- Carries the over-centre mechanism of a fused switch beside its poles.
- Datum: the blades' axis and the plate's inner face (x = 0, outward positive); y rearward, z toward the line end.
- Pivots with 5 mm shanks, at (y, z): actuating plate (0, 0), inside; fork (0, 38) and duct hook (75, 92), outside.
- A 7 mm drive pin crosses the plate at radius 42 mm. It must stop after 98°, from (2.2, −41.9) to (−41.8, 3.7).
- The crossbar's end, 10 × 10 mm, crosses at radius 19 mm. It swings from upright to 60° forward and lands on other stops at 62°.
- Main spring: 14 mm outside, seated 100 mm from the axis, 144° forward of upright, at x = −9.2. It pushes with 190 N; its flat rod, 2.28 × 9 mm, slides through and tilts 16°.
- Supports: pan at y = 45, which ends at z = 57; rear wall at y = 93.5.
- Fork pivot load: 340 N fore and aft.
- Indoors, 10,000 operations; 2,000 a year.

Pivots, stop and spring seat must keep their places to one another, so I put them all in one laser-cut plate with bent flanges. It is 2.28 mm S355, zinc plated.

The spring seat is a flange 22 mm wide. Its load acts 10.4 mm from the middle of the plate, which gives 190 × 10.4 / 19 = 104 MPa at the root. The rod's slot there is 2.9 × 10.6 mm; the tilted rod needs 10.0 mm of that length.

An arc slot 7.2 mm wide guides the drive pin and stops it at both ends. The crossbar's window runs from 2° behind upright to 66° forward. The opening bar therefore lands on its own stops at 62° and not on this plate.

A foot 67 mm long is screwed to the pan. The fork's pivot lies above that foot, so its 340 N would rock the plate. A second flange, the stay, takes this thrust to the rear wall through two M4 screws in clinched nuts.

CAD program (build123d, mm):

```python
"""Frame."""

from math import cos, radians, sin
from build123d import *

def swing(radius, angle):
    """(y, z) of a point that has swung forward from upright about the blades' axis."""
    return -radius * sin(radians(angle)), radius * cos(radians(angle))


SHEET = 1.52
PLATE = 2.28
PLATE_RADIUS = 3.5
PLAY = 0.2
CLEAR_4 = 4.5
CLINCH = {4: (5.4, 7.9, 2), 5: (6.4, 8.7, 2)}  # self-clinching nuts: shank, body, height
DEPTH = 180
WALL_Y = DEPTH - SHEET
SHANK = 5
COLLAR = 4
SHORT_COLLAR = 1.6
RUNNER_D = 7
PIVOT_Y = 85
AXIS_Y = PIVOT_Y
AXIS_HEIGHT, FLOOR, SKIRT = 20, 5, 20
BASE_Y = AXIS_Y + AXIS_HEIGHT
PAN_Y = BASE_Y + FLOOR + SKIRT
PAN_ROWS = (-125, 57)
BLADE_SWING = 60
CROSSBAR_RADIUS = 19
CROSSBAR = 10
BLADE_STOP = BLADE_SWING + 2
FRAME_X, FOOT_SCREWS, STAY_SCREWS = 60, [(15, -22), (15, 20)], [(-11, 76), (-11, 95)]
CAM_SWING = 98
CAM_RADIUS, CAM_START = 42, 183
CAM_X = FRAME_X - COLLAR - PLAY / 2 - PLATE
FORK_ROW = 38
ROD_X = CAM_X - SHORT_COLLAR - PLAY / 2 - PLATE
SEAT_ANGLE = 144
SEAT_RADIUS = 100
TONGUE = 9
HOOK_PIVOT = (75, 92)


def outline(*corners):
    """A closed outline; a corner is (x, y), or (x, y, radius)."""
    with BuildSketch() as sketch:
        Polygon(*[c[:2] for c in corners], align=None)
        for x, y, radius in (c for c in corners if len(c) == 3):
            fillet(sketch.vertices().sort_by_distance((x, y, 0))[0], radius)
    face = sketch.face()
    return face if face.normal_at().Z > 0 else -face


def fold(plane, path, t, length, radius=None):
    """Adds bent sheet: path is its middle line on the plane, radius the inside one (or one for each bend)."""
    radii = radius if isinstance(radius, list) else [radius or t] * (len(path) - 2)
    points, corners = [Vector(p) for p in path], []
    for way in (1, -1):  # out along one face, back along the other
        normals = [(b - a).normalized().cross(Vector(0, 0, 1)) for a, b in zip(points[::way], points[::way][1:])]
        for point, a, b, r in zip(points[::way], normals[:1] + normals, normals + normals[-1:], [0, *radii, 0][::way]):
            x, y, _ = point + (a + b) * t / 2 / (1 + a.dot(b))
            corners.append((x, y, r + t * (a.cross(b).Z > 0)) if r else (x, y))
    extrude(plane * outline(*corners), amount=length, dir=plane.z_dir)


def holes(points, d):
    with Locations(*points):
        Circle(d / 2, mode=Mode.SUBTRACT)


def arc_slot(radius, start, span, width, mode=Mode.SUBTRACT):
    with BuildLine(mode=Mode.PRIVATE):
        arc = CenterArc((0, 0), radius, start, span)
    SlotArc(arc, width, mode=mode)


def crossbar_window(start, end):
    """The room that the crossbar's end sweeps between two angles."""
    half, far = CROSSBAR / 2 + 0.05, 50
    a, b = Vector(swing(half, start - 90)), Vector(swing(half, end + 90))
    with BuildSketch() as sketch:
        Circle(CROSSBAR_RADIUS + 7.5)
        Circle(CROSSBAR_RADIUS - 6.5, mode=Mode.SUBTRACT)
        Polygon(a, a + Vector(swing(far, start)), b + Vector(swing(far, end)), b, align=None, mode=Mode.INTERSECT)
        fillet(sketch.vertices(), 1.2)
    return sketch.sketch


foot, seat = PAN_Y - AXIS_Y, Plane((0, 0, 0), x_dir=(1, 0, 0), z_dir=(0, *swing(1, SEAT_ANGLE + 90)))
rear, neck = WALL_Y - AXIS_Y, PAN_ROWS[1] + 1
edge, root = foot - PLATE - PLATE_RADIUS, Vector(swing(SEAT_RADIUS - 8, SEAT_ANGLE))
across = Vector(swing(11, SEAT_ANGLE + 90))
with BuildPart() as frame:
    with BuildSketch(Plane.YZ):
        add(outline((-56, 16, 14), (0, 70, 20), (48, 70, 4), (62, 102, 8), (rear - 7, 102), (rear - 7, 69), (rear - 12, 69, 3), (68, neck, 6), (edge, neck, 2),
                    (edge, -35), (10, -55, 14), tuple(root + across)[:2], tuple(root - across)[:2], (-56, -40, 10)))
        holes([(0, 0), (0, FORK_ROW), HOOK_PIVOT], SHANK + PLAY)
        arc_slot(CAM_RADIUS, 90 + CAM_START, -CAM_SWING, RUNNER_D + PLAY)
        add(crossbar_window(-2, BLADE_STOP + 4), mode=Mode.SUBTRACT)
    extrude(amount=PLATE)
    fold(Plane.XY.offset(-35), [(PLATE / 2, edge - 3), (PLATE / 2, foot - PLATE / 2), (22, foot - PLATE / 2)], PLATE, 67, PLATE_RADIUS)
    with Locations(Plane.XZ.offset(-foot)), Locations(*FOOT_SCREWS):
        Hole(CLEAR_4 / 2, PLATE)
    # The stay takes the fork's thrust to the rear wall
    fold(Plane.XY.offset(69), [(PLATE / 2, rear - 7), (PLATE / 2, rear - PLATE / 2), (-19, rear - PLATE / 2)], PLATE, 33, PLATE_RADIUS)
    with Locations(Plane.XZ.offset(-rear)), Locations(*STAY_SCREWS):
        Hole(CLINCH[4][0] / 2, PLATE)
    fold(seat.offset(-11), [(PLATE / 2, SEAT_RADIUS - 8), (PLATE / 2, SEAT_RADIUS), (-19, SEAT_RADIUS)], PLATE, 22, PLATE_RADIUS)
    with Locations(seat), Locations((ROD_X + PLATE / 2 - FRAME_X, SEAT_RADIUS)):  # the rod slides through the spring's seat
        Box(PLATE + 0.6, 2 * PLATE, TONGUE + 1.6, mode=Mode.SUBTRACT)

result = frame.part
```
